Below its lamps, a tracked robot has a flat front wall of 5 mm aluminium. A removable plate shall lie on it, take the knocks there and carry the unit's number panel.

- Flat area of the wall: 364 mm wide and 122 mm high, from its lower edge up to a bend. At both ends it meets the hull's sides, which stand 3 mm proud of it and are joined to it by fillet welds.
- Fixing: four M8 screws with nuts behind the wall, on a rectangle 330 mm wide and 70 mm high, centred 59 mm above the lower edge.
- Number panel: 160 × 60 × 3 mm, in the middle of the plate, held by two M4 × 8 screws 144 mm apart on the horizontal centreline. It must come off without loosening the plate.
- Outdoors, hosed down, and handled by people with bare hands.
- Quantity: 25 a year.

This is a flat part with six holes, so it is laser cut from 5052-H32 sheet and painted.

The panel's screws settle the thickness. They must hold from the front alone, so the plate itself is tapped M4. An 8 mm screw through the 3 mm panel reaches 5 mm in; a 6 mm plate takes that without the screw touching the wall behind.

At 354 × 105 mm the plate covers most of the flat and stays clear of the bend above. The M8 holes are 9 mm wide, with 7.5 mm of metal left to the nearest edge. The corners have a 10 mm radius.

The welds at the hull's sides settle the width. A weld that fills the 3 mm step there covers 3 mm of the wall. A 360 mm plate would leave only 2 mm at each end and ride up on the welds. At 354 mm it leaves 5 mm, so 2 mm of bare wall remain between plate and weld.

Hands touch these edges, so both faces get a milled chamfer of 0.3 mm round the outline before painting. The paint also holds better on a broken edge than on a sharp one.

The model, in OpenSCAD:

```openscad
// Front plate.
//
// The origin is the plate's centre, 59 mm above the wall's lower edge; the back lies on z = 0, and y points up.

$fn = 96;

CLEAR_M8 = 9;
FRONT_PLATE = [354, 105, 6];  // clears the welds at the hull's sides
CORNER_R = 10;
FRONT_BOLTS = [330, 70];
PANEL_SCREWS = 144;
PANEL_SCREW_HOLE = 4;
EDGE_BREAK = 0.3;  // milled, for bare hands and for the paint
eps = 0.01;

module corners(w, h) {
    for (i = [-1, 1], j = [-1, 1])
        translate([i * w / 2, j * h / 2, 0])
            children();
}

module polar(pcd, count, start = 45) {
    for (k = [0 : count - 1])
        rotate(start + 360 * k / count)
            translate([pcd / 2, 0, 0])
                children();
}

module hole(d) {
    translate([0, 0, -eps])
        cylinder(d = d, h = FRONT_PLATE[2] + 2 * eps);
}

module blank() {
    hull()
        corners(FRONT_PLATE[0] - 2 * CORNER_R, FRONT_PLATE[1] - 2 * CORNER_R) {
            cylinder(r = CORNER_R - EDGE_BREAK, h = FRONT_PLATE[2]);
            translate([0, 0, EDGE_BREAK])
                cylinder(r = CORNER_R, h = FRONT_PLATE[2] - 2 * EDGE_BREAK);
        }
}

difference() {
    blank();  // the outline is chamfered, not the holes
    corners(FRONT_BOLTS[0], FRONT_BOLTS[1]) hole(CLEAR_M8);
    polar(PANEL_SCREWS, 2, 0) hole(PANEL_SCREW_HOLE);
}
```
